Please design the floor of a welded cabinet. It closes the bottom opening and carries light tools, up to 10 kg spread over it.

The opening is 920 x 1,120 mm between four rails of 40 mm square tube, whose outside corners have a 4 mm radius. These steel rails hold it. Take their underside as the datum: nothing may hang below it, because thick plates for feet and castors lie there at the corners. The top of the floor should not stand above the rails, 40 mm up.

It is used indoors. We build 200 cabinets a year, by hand, and reach the joint from above.

A light load over a wide opening suits thin sheet with stiff edges. I cut 1.5 mm DC01 by laser and fold all four sides down 25 mm, to 918 x 1,118 mm outside. The corners stay open, so no corner seam has to be welded.

A floor exactly as large as the opening has no play, and jams if the welded frame or a fold is slightly off. So I make it 2 mm smaller each way, which leaves 1 mm a side for the weld to bridge.

The top lies 36 mm above the datum, where the rails' corner radius begins. Rail and fold then curve away from each other and form a groove for the weld. The folds end 11 mm above the datum, clear of the corner plates. Blocks 11 mm high on those plates carry the floor until it is tacked.

The middle is flat and has no rib. By simple plate theory, 10 kg spread out adds at most about 6 mm of sag. I accept that for light storage; heavy boxes would need a stiffener.

The model, in CadQuery:

```python
"""Floor. Its top is z = 0, which lies 36 mm above the rails' underside."""

import cadquery as cq

CAB_W = 1000
CAB_D = 1200
TUBE = 40
OPEN_W = CAB_W - 2 * TUBE
OPEN_D = CAB_D - 2 * TUBE
SKIN = 1.5
SKIN_R = 1.5
PANEL_FOLD = 25
FLOOR_GAP = 1  # on each side, so that the floor drops in; the weld bridges it
FLOOR_W = OPEN_W - 2 * FLOOR_GAP
FLOOR_D = OPEN_D - 2 * FLOOR_GAP


def channel(plane, width, depth, t, r):
    """The section of a sheet with two folds; its outer face is y = 0."""
    x = width / 2
    bend = r + t
    return (
        cq.Workplane(plane)
        .moveTo(x, -depth)
        .lineTo(x, -bend)
        .tangentArcPoint((x - bend, 0), relative=False)
        .lineTo(bend - x, 0)
        .tangentArcPoint((-x, -bend), relative=False)
        .lineTo(-x, -depth)
        .lineTo(t - x, -depth)
        .lineTo(t - x, -bend)
        .tangentArcPoint((bend - x, -t), relative=False)
        .lineTo(x - bend, -t)
        .tangentArcPoint((x - t, -bend), relative=False)
        .lineTo(x - t, -depth)
        .close()
    )


def pan(length, width, depth):
    """A sheet folded back on all four sides, with open corners; its outer face is z = 0."""
    sides = channel("XZ", length, depth, SKIN, SKIN_R).extrude(width / 2 - SKIN - SKIN_R, both=True)
    ends = channel("YZ", width, depth, SKIN, SKIN_R).extrude(length / 2 - SKIN - SKIN_R, both=True)
    return sides.union(ends)


result = pan(FLOOR_W, FLOOR_D, PANEL_FOLD)
```
